The fixed core of a drone's outer-rotor motor: it carries stator and bearings on a deck. Datum: underside z = 0, on the rotor axis.

- Deck: four M4 screws from below on a 30 mm circle, at 0, 90, 180 and 270°, reaching z = 6.2; round each an O-ring in an 8.4 mm gland, which the underside must close; central ring 18.7 mm across, 1.5 high.
- Bearings 10 × 19 × 5: lower at z = 5 to 10, fixed, taking 120 N upward; upper at z = 24.5 to 29.5, floating on a spring that needs 0.8 mm.
- Stator: bore 38 mm, from z = 12.5, 15 mm long; 3.15 N m; key pin 2 × 6 mm at radius 18.7, 90°, flush with z = 27.5.
- Winding: nothing above z = 8.5 outside radius 21.
- Three leads, 2.8 mm, drop at x = 26, y = 0 and ±5.2.
- Rotor skirt: bore 24.2 mm, above z = 28.3.
- Dust screen: bonded round a 68 mm rim, z = 6.8 to 8.2.
- Air must enter, water drain. 6,000 a year.

The bearings and the stator must share one axis, because the rotor runs close round the stator. The base is therefore turned from 6061-T6 bar, with all three seats cut in one chucking (the lower one back-bored), and then milled.

The lower bearing enters from below against a shoulder at z = 10, so thrust presses it home. Its bore of 18.98 mm is tight when cold. Aluminium outgrows the steel ring by about 0.0002 mm per kelvin, so some 95 K of heating uses up the 0.02 mm; retaining compound holds the ring in the hot motor. The upper bore of 19.01 mm lets that bearing slide on its spring.

The stator rests on a 1.5 mm step at z = 12.5, and a keyway takes the pin.

Eight spokes, 3 mm wide, carry the rim. Between them air enters, and one opening passes the three leads. Four ducts run up inside the stator seat, between 9.5 mm webs that hold the M4 threads. Inlets through the foot, 9 × 6 mm, feed and drain them.

The top column is 23 mm across, which leaves the skirt 0.6 mm all round.

The model, in CadQuery:

```python
"""Motor base. Its underside is z = 0; only DECK_Z and STATOR_Z count from a level 9.5 mm below that."""

import math
import cadquery as cq

LEAD_IN = 0.3
DECK_Z = 9.5
STACK = 15
STATOR_Z = 22
STATOR_BORE = 38
BEARING_D = 19
BEARING_W = 5
MOTOR_CIRCLE_D, BASE_FOOT_D, BASE_FOOT_H, COLUMN_D, BASE_H = 30, 40, 2.5, 23, 29.5
BASE_RIM_D, BASE_RIM = 68, (6.5, 8.2)
LOWER_SEAT, BEARING_SHOULDER_D, BASE_WAIST_D, BASE_THREAD = 10, 16.5, 41, 8
SPOKES, SPOKE_W, VENT_RS, WEB_W, DUCT_RS = 8, 3, (21.5, 32.6), 9.5, (11.7, 17.5)
INLET_W, INLET_H, INLET_RS = 9, 6, (15, 24.5)  # air enters and water leaves each duct through the foot
KEY_D, KEY_L, KEY_R, KEY_ANGLE = 2, 6, 18.7, 90
SLIP = 0.04
BEARING_SEAT_D = BEARING_D - 0.02
FLOATING_SEAT_D = BEARING_D + 0.01
PRELOAD_GAP = 0.8


def polar(r, angle):
    return r * math.cos(math.radians(angle)), r * math.sin(math.radians(angle))


def turned(profile):
    """A body of revolution about Z from its corners (radius, z)."""
    return cq.Workplane("XZ").polyline(profile).close().revolve(360, (0, 0, 0), (0, 1, 0))


def pins(places, d, z0, z1):
    """Round bodies d across from z0 to z1."""
    return cq.Workplane("XY", origin=(0, 0, z0)).pushPoints(places).circle(d / 2).extrude(z1 - z0)


MOTOR_SCREWS = [polar(MOTOR_CIRCLE_D / 2, 90 * k) for k in range(4)]


def sectors(radii, count, web, first, corner):
    """The openings of a ring between straight webs."""
    start, end = radii[0] / 2, radii[1] + 1
    webs = (
        cq.Workplane("XY")
        .polarArray((start + end) / 2, 0, 360, count)
        .rect(end - start, web)
        .extrude(BASE_H)
    )
    return (
        cq.Workplane("XY")
        .circle(radii[1])
        .circle(radii[0])
        .extrude(BASE_H)
        .cut(webs)
        .edges("|Z")
        .fillet(corner)
        .rotate((0, 0, 0), (0, 0, 1), first)
    )


def base_vents():
    return sectors(VENT_RS, SPOKES, SPOKE_W, 180 / SPOKES, 2.7)


def base_ducts():
    return sectors(DUCT_RS, 4, WEB_W, 0, 2.7)


shoulder, seat_r, lower_r, upper_r, c = STATOR_Z - DECK_Z, (STATOR_BORE - SLIP) / 2, BEARING_SEAT_D / 2, FLOATING_SEAT_D / 2, LEAD_IN
top, floor = shoulder + STACK, BASE_H - BEARING_W - PRELOAD_GAP
base = turned([(lower_r + c, 0), (BASE_FOOT_D / 2, 0), (BASE_FOOT_D / 2, BASE_FOOT_H), (BASE_RIM_D / 2, BASE_RIM[0]), (BASE_RIM_D / 2, BASE_RIM[1]),
               (BASE_WAIST_D / 2, BASE_RIM[1]), (BASE_WAIST_D / 2, shoulder), (seat_r, shoulder), (seat_r, top - c), (seat_r - c, top),
               (COLUMN_D / 2, top), (COLUMN_D / 2, BASE_H), (upper_r + c, BASE_H), (upper_r, BASE_H - c), (upper_r, floor),
               (BEARING_SHOULDER_D / 2, floor), (BEARING_SHOULDER_D / 2, LOWER_SEAT), (lower_r, LOWER_SEAT), (lower_r, c)])
inlets = (
    cq.Workplane("XY")
    .polarArray(sum(INLET_RS) / 2, 45, 360, 4)
    .rect(INLET_RS[1] - INLET_RS[0], INLET_W)
    .extrude(INLET_H)
)
base = (
    base.cut(base_vents())
    .cut(base_ducts())
    .cut(inlets)
    .cut(pins(MOTOR_SCREWS, 4, 0, BASE_THREAD))
    .cut(pins(MOTOR_SCREWS, 3.3, 0, BASE_THREAD + 2))
    .cut(pins([polar(KEY_R, KEY_ANGLE)], KEY_D, top - KEY_L, top))
)

result = base
```
